A shuttle's carriage ends its stroke against a hydraulic absorber with an M14 × 1.5 thread, 67.3 mm long, and this part holds that absorber. The absorber's axis lies along the travel, 15.5 mm behind the base's front and 45.5 mm above its underside. A fitter must be able to screw it in or out by 16 mm to trim the stroke, then lock it. The base has a deck at 21 mm height, a front rib 10.5 mm wide and 30 mm high, and a T-slot for M6 square nuts 31 mm behind the front. An end plate, open around the absorber, stands behind the part and can take the stop force, 1.6 kN on average; the carriage comes to within 33 mm of that plate. Each shuttle has two, so 1,600 are made a year.

I let the end plate take the blow: the holder's back lies flat against it, so the bolts needn't hold 1.6 kN by friction. A length of 25 mm gives the absorber a long thread and still leaves 8 mm to the carriage.

It is a block of 6061-T6, milled, tapped, slit and anodised. The 2 mm slit runs from the absorber's thread out through the rear side. Two M6 bolts, 12.5 mm apart, cross it on their way to the T-slot. Tightening them fixes the holder to the deck and closes the thread on the absorber, so no lock nut is needed. The 4.5 mm roof over the thread acts as the hinge; the wall in front of the thread, at 8.5 mm, bends less.

The underside steps over the rib with 0.2 mm clearance above and behind it, so the block seats on the deck alone. Counterbores sink the bolt heads.

CAD program (OpenSCAD, mm):

```openscad
// Stop holder.

$fn = 96;
eps = 0.01;

LEAD_IN = 0.3;  // chamfer at the mouths of holes
DECK_Z = 21;
RIB_W = 10.5;
RIB_Z = 30;
HOLDER_L = 25;
HOLDER_W = 38;
HOLDER_TOP = 57;
HOLDER_PLAY = 0.2;
HOLDER_BOLT_XS = [-6.25, 6.25];
HOLDER_BOLT_Y = 31;
HOLDER_BORE = [10.5, 6.2];  // counterbore: d, depth
HOLDER_SLIT = 2;  // the two bolts, at 3 N m each, clamp the absorber's thread across it; it stays open on the loosest 6H/6g pair
ABSORBER_Y = 15.5;
ABSORBER_Z = 45.5;
ABSORBER_D = 14;
CLEARANCE = 6.6;  // M6
BOLT_LEAD = 0.1;

HOLDER_SECTION = [
    [0, RIB_Z + HOLDER_PLAY],
    [RIB_W + HOLDER_PLAY, RIB_Z + HOLDER_PLAY],
    [RIB_W + HOLDER_PLAY, DECK_Z],
    [HOLDER_W, DECK_Z],
    [HOLDER_W, HOLDER_TOP],
    [0, HOLDER_TOP]
];

// A hole down from its mouth at the origin, chamfered by lead.
module drill(d, depth, lead = LEAD_IN) {
    r = d / 2;
    rotate_extrude()
        polygon([
            [0, -depth],
            [r, -depth],
            [r, -lead],
            [r + lead + eps, eps],
            [0, eps]
        ]);
}

module absorber_hole() {
    translate([HOLDER_L / 2, ABSORBER_Y, ABSORBER_Z])
        rotate([0, 90, 0])
            drill(ABSORBER_D, HOLDER_L + eps);
}

module bolt_holes() {
    for (x = HOLDER_BOLT_XS)
        translate([x, HOLDER_BOLT_Y, HOLDER_TOP]) {
            drill(HOLDER_BORE[0], HOLDER_BORE[1], BOLT_LEAD);
            translate([0, 0, DECK_Z - HOLDER_TOP - eps])
                cylinder(d = CLEARANCE, h = HOLDER_TOP - DECK_Z);
        }
}

module slit() {
    translate([-HOLDER_L / 2 - eps, ABSORBER_Y, ABSORBER_Z - HOLDER_SLIT / 2])
        cube([HOLDER_L + 2 * eps, HOLDER_W, HOLDER_SLIT]);
}

module holder() {
    difference() {
        rotate([90, 0, 90])
            linear_extrude(HOLDER_L, center = true)
                polygon(HOLDER_SECTION);
        absorber_hole();
        bolt_holes();
        slit();
    }
}

holder();
```
